Please design the lid that closes the back of a robot arm's shoulder joint and keeps water off its drive board. It comes off for service.

The aluminium housing's rear rim is the datum, with outward positive. The rim is 149 mm outside. Its bore is 142.8 mm for the first 3.1 mm, smooth enough for a seal, and 140 mm beyond. Three standoffs with M3 female threads stand on a 106 mm circle, 120° apart, and end at +18.1 mm. Their length varies a little with the stack of parts under them. Cables loop out to +17.3 mm.

An outer cover, 153 mm inside, leaves room to +27 mm. The joint works outdoors from −10 to 45 °C, and motor and board warm it from within. The lid carries no load beyond its own seal and screws. Quantity: 400 a year.

Because the standoffs vary in length, the seal mustn't depend on how far the lid is pulled down. I put an O-ring of 2.5 mm cord round a 139 mm spigot. In the 142.8 mm bore it has 1.9 mm of room, so it is squeezed radially by 24% wherever the lid stops. The flange stays 0.3 mm off the rim.

The cap is moulded in PBT-GF30, which is stiff, takes up little water and stands the motor's warmth. The mould parts at the back of the rim and needs no slides. The walls are about 2 mm thick and lean by a little over 1°. Corners are R1.5 inside and R3.5 outside, which keeps the wall even.

The roof's inside is at +24 mm, clear of the cables, and its outside at +26 mm, under the cover. Three hollow bosses reach down to the standoffs. Each takes a self-sealing M3 screw on a 2.5 mm floor.

The model, in build123d:

```python
"""Shoulder cap. Its O-ring is squeezed by 24% between spigot and bore, so that neither the lid's stiffness nor the length of the standoffs sets the seal.
The housing's rear rim lies at z = -64, and outward is -z."""

import math
from dataclasses import dataclass
from build123d import *

CLEAR = {3: 3.4, 4: 4.5, 5: 5.5, 6: 6.6, 8: 9}
LEAD_IN = 0.5


@dataclass(frozen=True)
class Collar:
    """The socket that takes the next joint's hub or a tube's end, held by radial countersunk screws."""
    bore: float
    outside: float
    depth: float
    spigot: float  # length of a hub in it
    m: int
    count: int
    plane: float  # of the screws, from the mouth
    screw: int


WIDE = Collar(110, 119, 20, 14, 5, 8, 7.5, 16)
HUB_FLANGE = 3
SHIELD = 10
BRAKE_FLANGE = 3
END_TURN = 5
CAN_WALL = 6
PCB = 1.6
WINDING_ROOM = 2
CAP_SPIGOT = 4
CAP_GAP = 0.3
CAP_WALL, CAP_CORNER, ROOT, SEAT_ROOT = 2, 1.5, 1, 0.3  # a cap's wall and its inside radius; radii at moulded bosses and flanges, and round a screw's seat
FIN = 1.8
FIN_GAP = 0.6


@dataclass(frozen=True)
class Size:
    """One size of joint. z runs along its axis toward the output, from the axis of its collar, which points along x."""
    name: str
    gear: int  # strain wave gear, hat type with crossed roller bearing
    ring: float  # its outside, bolt circle and length
    ring_pcd: float
    ring_length: float
    race: float
    flex: float
    gear_length: float
    hub: Collar
    hub_pcd: float
    m: int  # screws of ring and hub: size, lengths
    screws: tuple
    out: float  # shoulder of the output hub
    barrel: float  # housing: outside, inside, ends, the ledge that the gear is screwed to
    room: float
    front: float
    rear: float
    ledge: float
    window: float
    flange: float  # of the motor can
    motor: float  # outside, air gap, stack, and the length of the can behind the stack
    gap: float
    stack: float
    behind: float
    journal: float  # rotor shaft: bearing seats, magnet seat, bore
    magnet: float
    hollow: float
    seal: tuple  # lip seal on the rotor's tip: shaft, outside
    tube: float  # cable tube: outside, bore
    bore: float
    standoffs: tuple  # in front of the board and behind it
    cap: float  # top of the cap
    cable: float  # bus cable and motor lead
    wire: float

    seat = property(lambda s: s.out - HUB_FLANGE - s.gear_length)
    web = property(lambda s: s.seat - s.flange)
    stator = property(lambda s: s.web - END_TURN - 1.5)
    can_end = property(lambda s: s.stator - s.stack - s.behind)
    recess = property(lambda s: max(0, END_TURN + WINDING_ROOM - s.behind))  # in the end shield, round its bearing
    can = property(lambda s: s.motor + 2 * CAN_WALL)
    can_pcd = property(lambda s: s.motor + CAN_WALL)
    brake = property(lambda s: s.can_end - SHIELD)
    board = property(lambda s: s.brake - BRAKE_FLANGE - s.standoffs[0])
    back = property(lambda s: s.board - PCB)
    post = property(lambda s: s.back - s.standoffs[1])
    brake_end = property(lambda s: s.board + 10)
    bearing = property(lambda s: s.journal + 12)
    nose = property(lambda s: s.journal - 1)
    bend = property(lambda s: 3 * s.cable + 1)
    duct = property(lambda s: (s.can + s.room) / 4)
    lead = property(lambda s: (s.motor - s.wire) / 2 - 3.5)
    brake_lead = property(lambda s: s.lead + s.wire / 2 + 2.5)
    coil = property(lambda s: s.lead - s.wire / 2 - 1.5)
    hexagon = property(lambda s: s.nose + 4)
    spigot = property(lambda s: s.room - 1)  # of the cap
    fins = property(lambda s: [s.front + k * (FIN + FIN_GAP) for k in range(4)])  # the mouth ring's and the boot's in turn
    motor_socket = property(lambda s: (0, s.motor / 2 - 3.5))  # all on the rear of the drive board
    brake_socket = property(lambda s: polar(s.can_pcd / 2 - 6, 205)[:2])
    collar_socket = property(lambda s: (s.duct + polar(2 * s.bend, 210)[0], -s.bend))
    tube_socket = property(lambda s: (0, -2 * s.bend))
    notches = property(lambda s: ((0, s.duct, s.cable + 2), (LEAD_ANGLE, s.lead, s.wire + 2)))  # in its rim: angle, radius of the cable, width


SHOULDER = Size("Shoulder", 32, ring=142, ring_pcd=132, ring_length=24, race=116, flex=82, gear_length=42, hub=WIDE, hub_pcd=100, m=5, screws=(40, 40), out=80,
                barrel=149, room=140, front=63, rear=-64, ledge=11, window=44, flange=5, motor=100, gap=62, stack=28, behind=8,
                journal=35, magnet=42, hollow=30, seal=(32, 42), tube=26, bore=22, standoffs=(25, 30), cap=-90, cable=8, wire=7)
POSTS = 60
LEAD_ANGLE = 160
CUT = Mode.SUBTRACT


def polar(r, angle, z=0):
    return r * math.cos(math.radians(angle)), r * math.sin(math.radians(angle)), z


def circle_of(pcd, count, z, start=0):
    return [Pos(*polar(pcd / 2, start + k * 360 / count, z)) for k in range(count)]


def section_of(*corners):
    """Half of a turned section, from corners (r, z), or (r, z, chamfer)."""
    points = []
    for before, corner, after in zip(corners[-1:] + corners[:-1], corners, corners[1:] + corners[:1]):
        at = Vector(corner[0], 0, corner[1])
        points += [at + (Vector(n[0], 0, n[1]) - at).normalized() * corner[2] for n in (before, after)] if len(corner) > 2 else [at]
    return Face(Wire.make_polygon(points))


def rims(part, d, z):
    """The round edges of about that diameter at a height."""
    return [e for e in part.edges().filter_by(GeomType.CIRCLE) if abs(2 * e.radius - d) < 1 and abs(e.arc_center.Z - z) < 0.01]


def bore_out(places, *steps):
    """Cuts a stepped hole (r, z) down each place's z."""
    with Locations(*places):
        add(Solid.revolve(section_of((0, steps[0][1]), *steps), 360, Axis.Z), mode=CUT)


s = SHOULDER

r, face, spigot, floor, roof = s.barrel / 2, s.rear - CAP_GAP, s.spigot / 2, s.post, s.cap + CAP_WALL
with BuildPart() as p:
    revolve(section_of((0, s.cap), (spigot - 0.1, s.cap), (spigot + 0.4, face - 3), (r - 0.05, face - 3), (r, face), (spigot, face), (spigot, face + CAP_SPIGOT, LEAD_IN),
                       (spigot - 1.8, face + CAP_SPIGOT), (spigot - 2.3, roof), (0, roof)), Axis.Z)
    fillet(rims(p.part, s.spigot, s.cap), CAP_CORNER + CAP_WALL)
    fillet(rims(p.part, s.spigot - 2 * CAP_WALL, roof), CAP_CORNER)
    fillet(rims(p.part, s.spigot, face - 3) + rims(p.part, s.spigot, face), ROOT)
    posts = circle_of(s.can_pcd, 3, floor, POSTS)
    with Locations(*posts):
        add(Solid.revolve(section_of((0, 0), (4.6, 0), (5.2, s.cap + 1 - floor), (0, s.cap + 1 - floor)), 360, Axis.Z))
    bore_out(posts, (CLEAR[3] / 2, 0), (CLEAR[3] / 2, -2.5), (3.1, -2.5), (3.6, s.cap - floor), (0, s.cap - floor))
    fillet(rims(p.part, 10, roof), ROOT)
    fillet(rims(p.part, 6, floor - 2.5), SEAT_ROOT)

result = p.part
```
